- This housing holds a hollow motor, up to 8,500 rpm, over the gear that turns a robot's tool. It also keeps the gear's grease out.
- Datum: the flange face on the gear's adapter, on the axis; z toward the tail.
- Adapter: 42 mm bore, 14 deep at most, with an O-ring round its mouth; four M4 threads on an 81 circle at 45°. The motor's bolts come from the tail.
- Shaft: front bearing 25 x 37 x 7 from z -7.5 to -0.5, which locates the shaft; lip seal 25 x 32 x 4 on its gear side.
- Stator: 66.1 x 20, with 6 mm coil heads that need 2 mm of air.
- End shield: 66 x 5 spigot; four M3 screws on a 79 circle at 56° and every 90°.
- A 4 mm lead and an M3 earth screw on the 180° side.
- Room: a 73 mm square opening, corner radius 9.
- Torque under 1 N m; up to 80 K warm.
- 1,200 a year.

The gear's cam runs on this shaft, so the nose must be true to the bearing. Nose and bearing seat are turned on one body of 6061-T6, and the nose is drawn 0.005 mm under the adapter's 42 mm bore. H6/h5 allows up to 0.027 mm there, which by itself can set the cam 0.014 mm off centre.

The nose is 13 mm long: a 1 mm lip, the 4 mm seal, 0.5 mm, the 7 mm bearing, and 0.5 mm to the flange. The bearing's seat is 0.02 mm wide, for a bonded ring.

Behind a 4 mm floor come the coil heads, stack and spigot: 4 + 2 + 6 + 20 + 6 + 2 + 5 = 45 mm.

Outside, the bar is turned to 92 mm and milled to a 72 mm square, which passes the 73 mm opening. The flats leave 3 mm round the stator, and the corners hold the long bolts' 4.5 mm holes, with about 5 mm of metal to the bore. The stator is shrunk in with 0.1 mm, of which 80 K of warming takes 0.06.

The model, in CadQuery:

```python
"""J4 housing."""

import math
import cadquery as cq

SLIP = 0.02
PILOT = 0.005  # the nose under the adapter's bore, as drawn; H6/h5 allows 0 to 0.027
SPOT = 1.5
EDGE = 0.4  # lead-in on bores, spigots and shaft ends
PITCH = {3: 0.5}
CLEAR = {4: 4.5}
OUTER_ARM_WALL = 10
G4_WALL = OUTER_ARM_WALL - SPOT
G4_ADAPTER = 8.5
B6805_D = 37
ROLL_SEAL_BORE, ROLL_SEAL_D, ROLL_SEAL_WIDTH = 25, 32, 4
SHIELD_SPIGOT = 5
LEAD_HOLE = 6
COIL_AIR = 2  # all round the potted coil heads
MOTOR_EARTH_Y = 12
NOSE_LIP = 1

frame, corner = 72, 92
stator, stack, coil = 66, 20, 6
floor = 4
nose_d, nose = 42, G4_WALL + G4_ADAPTER - 4
bolt, bolt_r = 4, 40.5
tie_r, tie_angle = 39.5, 56

stack_low = floor + COIL_AIR + coil
stack_high = stack_low + stack
length = stack_high + coil + COIL_AIR + SHIELD_SPIGOT
front_z = -nose + NOSE_LIP + ROLL_SEAL_WIDTH + 0.5
lead_z = floor + COIL_AIR + 2.5


def stepped(z, steps, inside=False, edge=EDGE):
    """Points (r, z) of an outside or a bore from z upward. Steps are (diameter, where it ends); standing edges get a lead-in."""
    points, way = [], 1 if inside else -1
    for k, (d, end) in enumerate(steps):
        r, ends = d / 2, []
        for other in (k - 1, k + 1):
            rise = way * (steps[other][0] - d) / 2 if 0 <= other < len(steps) else math.inf
            ends.append(min(edge, rise / 2) if rise > 0.4 else 0)
        points += [(r + way * ends[0], z), (r, z + ends[0])] if ends[0] else [(r, z)]
        points += [(r, end - ends[1]), (r + way * ends[1], end)] if ends[1] else [(r, end)]
        z = end
    return points


# From the nose: lip, seal, bearing, the room of the coils, and the stator's seat.
outside = stepped(-nose, [(nose_d - PILOT, 0), (corner, length)])
bore = stepped(
    -nose,
    [
        (ROLL_SEAL_BORE + 4, NOSE_LIP - nose),
        (ROLL_SEAL_D, front_z),
        (B6805_D + SLIP, floor),
        (stator - 3, stack_low),
        (stator, length),
    ],
    inside=True,
)
body = cq.Workplane("XZ").polyline(outside + bore[::-1]).close().revolve(360, (0, 0, 0), (0, 1, 0))

# Four flats make the motor's square frame.
body = body.intersect(
    cq.Workplane("XY", origin=(0, 0, -nose)).rect(frame, frame).extrude(nose + length)
)

# motor bolts
body = (
    body.faces(">Z").workplane(origin=(0, 0, length))
    .polarArray(bolt_r, 45, 360, 4)
    .hole(CLEAR[bolt], length)
)

# shield screws and earth screw: thread, then the tapping drill's extra depth
for d, extra in ((3, 0), (3 - PITCH[3], 2 * PITCH[3])):
    body = (
        body.faces(">Z").workplane(origin=(0, 0, length))
        .polarArray(tie_r, tie_angle, 360, 4)
        .hole(d, 8 + extra)
    )
    body = (
        body.faces("<X").workplane(origin=(-frame / 2, 0, 0))
        .pushPoints([(MOTOR_EARTH_Y, lead_z)])
        .hole(d, 4.5 + extra)
    )

# motor lead
body = (
    body.faces("<X").workplane(origin=(-frame / 2, 0, 0))
    .pushPoints([(0, lead_z)])
    .hole(LEAD_HOLE, (frame - stator) / 2 + 2.5)
)

result = body
```
